A camera head turns on a mast. This part lies between the mast's top flange and the fixed bearing base of the pan axis. Coordinates are from that axis, in mm; 100 a year, outdoors.

- Flange below: 165 square, open inside to 154; M6 threads at (±65, ±65); 4 mm dowels standing 2.5 proud at (74, -42) and (-74, 42).
- Bearing base above: 145 across, M5 threads facing down on a 132 circle, on the x and y axes. Its 62 mm bearing is flush below and must be held up by its outer ring. A 45 mm hub passes through the middle. So must its 52 mm worm wheel, when the plate comes up from below with the drive on it, 2.4 off centre along y to clear the worm.
- Worm drive hung below: M4 threads at (±29, -20.1) and (±29, -44.1). The base must shift 0.5 either way along y to set the gears' play.
- Circuit bracket below: M4 at (±16, 44).
- An M8 x 1 sensor looks up at (45.9, 24.4). It screws into the plate and has one lock nut, below.
- Someone may push the head with 100 N, 155 above.

The push gives only 100 x 0.155 = 15.5 N m over screws some 130 mm apart, so a 6 mm plate of 6061-T6 is stiff enough. I mill it, because most of its work is in accurately placed holes, some of them countersunk or blind.

The play between worm and wheel depends on the distance between the hung drive and the bearing base. The drive is fixed to the plate, and the base moves: its four holes are slots, 5.5 mm wide and 1 mm longer along y.

The middle hole is 58 mm. It passes the 45 mm hub, and also the 52 mm wheel, which at 2.4 mm off centre needs 57 mm. It leaves a 2 mm rim under the bearing's outer ring, so no separate retainer is needed.

The base lies flat on the top face, so the six M4 holes are countersunk there. The dowel holes are blind, 2.8 mm deep from below, which keeps that face closed to water. The outline follows the flange at 165 mm square, with 12 mm corners.

The model, in CadQuery:

```python
"""Pan foot. Two dowels place it on the flange. The pan base slides in its four slots, to set the worm's backlash to 0.1.

x and y are from the pan axis; z is the height above the ground, with the underside at 963."""

import math

import cadquery as cq

SIDES = (1, -1)  # left, right
CLEAR = {3: 3.4, 4: 4.5, 5: 5.5, 6: 6.6, 8: 9, 10: 11}
SUNK = 2.24  # ISO 10642 head, in diameters
FLANGE_Z = 963
SQUARE = 165
SQUARE_R = 12
HEAD_BOLTS = 130
FOOT_T = 6
PAN_BEARING = (40, 62, 12)
BASE_SLOT, POCKET_PCD, HOME_TURN, BOARD_BRACKET_Y, DOWEL_SEAT = 1, 104, 28, 29, 7.5
CENTRES = 32.1
CHEEK_IN = 25
CHEEK_OUT = 33


def corners_of(width, length, y=0):
    return [(i * width / 2, y + j * length / 2) for i in SIDES for j in SIDES]


def blind(d, depth):
    """A blind hole upwards from z = 0, with its drill point."""
    profile = [(0, -1), (d / 2, -1), (d / 2, depth), (0, depth + 0.3 * d)]
    return cq.Workplane("XZ").polyline(profile).close().revolve(360, (0, 0), (0, 1))


HEAD_SCREWS = corners_of(HEAD_BOLTS, HEAD_BOLTS)
HEAD_DOWELS = [(s * 74, s * -42, FLANGE_Z) for s in SIDES]
BASE_SCREWS = [(66, 0), (0, 66), (-66, 0), (0, -66)]
HOME_SWITCH = (
    POCKET_PCD / 2 * math.cos(math.radians(HOME_TURN)),
    POCKET_PCD / 2 * math.sin(math.radians(HOME_TURN)),
)
BOARD_BRACKET_SCREWS = [(s * 16, BOARD_BRACKET_Y + 15) for s in SIDES]
TOP_SCREWS = corners_of(CHEEK_IN + CHEEK_OUT, 24, -CENTRES)

foot = (
    cq.Workplane("XY", origin=(0, 0, FLANGE_Z))
    .rect(SQUARE, SQUARE)
    .extrude(FOOT_T)
    .edges("|Z")
    .fillet(SQUARE_R)
    .faces(">Z")
    .workplane(origin=(0, 0, 0))
    .hole(PAN_BEARING[1] - 4)
    .pushPoints(HEAD_SCREWS)
    .hole(CLEAR[6])
    .pushPoints(BASE_SCREWS)
    .slot2D(CLEAR[5] + BASE_SLOT, CLEAR[5], 90)
    .cutThruAll()
    .pushPoints(TOP_SCREWS + BOARD_BRACKET_SCREWS)
    .cskHole(CLEAR[4], SUNK * 4, 90)
    .pushPoints([HOME_SWITCH])
    .hole(8)  # tapped M8 x 1, drawn plain
)
for dowel in HEAD_DOWELS:
    foot = foot.cut(blind(4.1, 10.3 - DOWEL_SEAT).translate(dowel))

result = foot
```
